A tubular column, 48.05 mm outside and 44.7 mm inside at its foot, has to stand square on the cast base of a benchtop drill press. Its foot must end 23 mm below the base's top face, because the drilling head rests on its upper end. The base offers a flat seat 100 mm across round a 56 mm hole that is open 35 mm down to the bench, and three M8 threads on a 78 mm circle, one straight behind the column and two in front; with work on the base, the drill lifts the column with 700 N, 126.5 mm in front of its axis, and 5,000 a year are assembled without shims for dusty rooms.

The lift puts 700 N × 126.5 mm = 89 N m on the column, so the tube needs a long grip. A socket 44 mm long turns that into two forces of about 3 kN, 29 mm apart. Half of it hangs in the base's hole, so only 22 mm of hub stands above the seat.

The socket is 48 mm wide, so the tube presses in 0.05 mm tight. A shoulder at the bottom sets its depth, and with it the height of the head.

Sand-cast iron suits this stepped ring. Sole and spigot are turned first and hold the part while the socket is bored, so the column stands square without shims.

The flange is 97 mm across and would tip about its rear edge. The two front bolts lie 68 mm from there and carry 700 N × 175 mm / (2 × 68 mm) = 0.9 kN each, which is little for M8. Their heads sit on 16 mm spot faces.

The part in CadQuery (millimetres):

```python
"""Column flange."""

from math import cos, radians, sin
import cadquery as cq

CLEAR = {3: 3.4, 4: 4.5, 5: 5.5, 6: 6.6, 8: 9, 10: 10.5, 12: 12.5}  # clearance holes
FLANGE_D, FLANGE_H, FLANGE_HUB_D, FLANGE_HUB_H = 97, 7, 59, 22
FLANGE_SPOT_D, SPOT_FACE = 16, 0.5  # seats of the bolt heads
SPIGOT_D, SPIGOT_H, COLUMN_FOOT_H = 56, 26, 23  # the socket goes on down through the base, to a shoulder for the tube
FLANGE_BOLTS = [(39 * cos(radians(a)), 39 * sin(radians(a))) for a in (60, 180, 300)]
COLUMN_D = 48
COLUMN_BORE = 44.7


def flange_skin():
    """The cast faces, from the rim's foot over the hub."""
    rim, hub = FLANGE_D / 2, FLANGE_HUB_D / 2
    return [(rim, 0), (rim - 0.3, FLANGE_H + SPOT_FACE), (hub + 0.5, FLANGE_H + SPOT_FACE), (hub, FLANGE_HUB_H)]


def flange_seat():
    """Spigot and sole."""
    spigot = (SPIGOT_D - 0.2) / 2
    return [(spigot - 0.5, -SPIGOT_H), (spigot, 0.5 - SPIGOT_H), (spigot, 0)]


def flange_socket():
    """The column's seat, from its mouth down to the shoulder."""
    seat = COLUMN_D / 2
    return [(seat + 0.5, FLANGE_HUB_H), (seat, FLANGE_HUB_H - 1), (seat, -COLUMN_FOOT_H), (COLUMN_BORE / 2, -COLUMN_FOOT_H)]


flange = (
    cq.Workplane("XZ")
    .polyline([(COLUMN_BORE / 2, -SPIGOT_H), *flange_seat(), *flange_skin(), *flange_socket()])
    .close()
    .revolve(360, (0, 0, 0), (0, 1, 0))
)

# the rim's edge and the root of the hub, then the hub's outer edge
flange = flange.faces("+Z").faces(">Z[-2]").edges().fillet(1.5)
flange = flange.faces(">Z").edges(cq.selectors.RadiusNthSelector(-1)).fillet(2)

bolt_holes = cq.Workplane("XY").pushPoints(FLANGE_BOLTS).circle(CLEAR[8] / 2).extrude(FLANGE_H)
bolt_seats = (
    cq.Workplane("XY", origin=(0, 0, FLANGE_H))
    .pushPoints(FLANGE_BOLTS)
    .circle(FLANGE_SPOT_D / 2)
    .extrude(FLANGE_HUB_H)
)

result = flange.cut(bolt_holes).cut(bolt_seats)
```
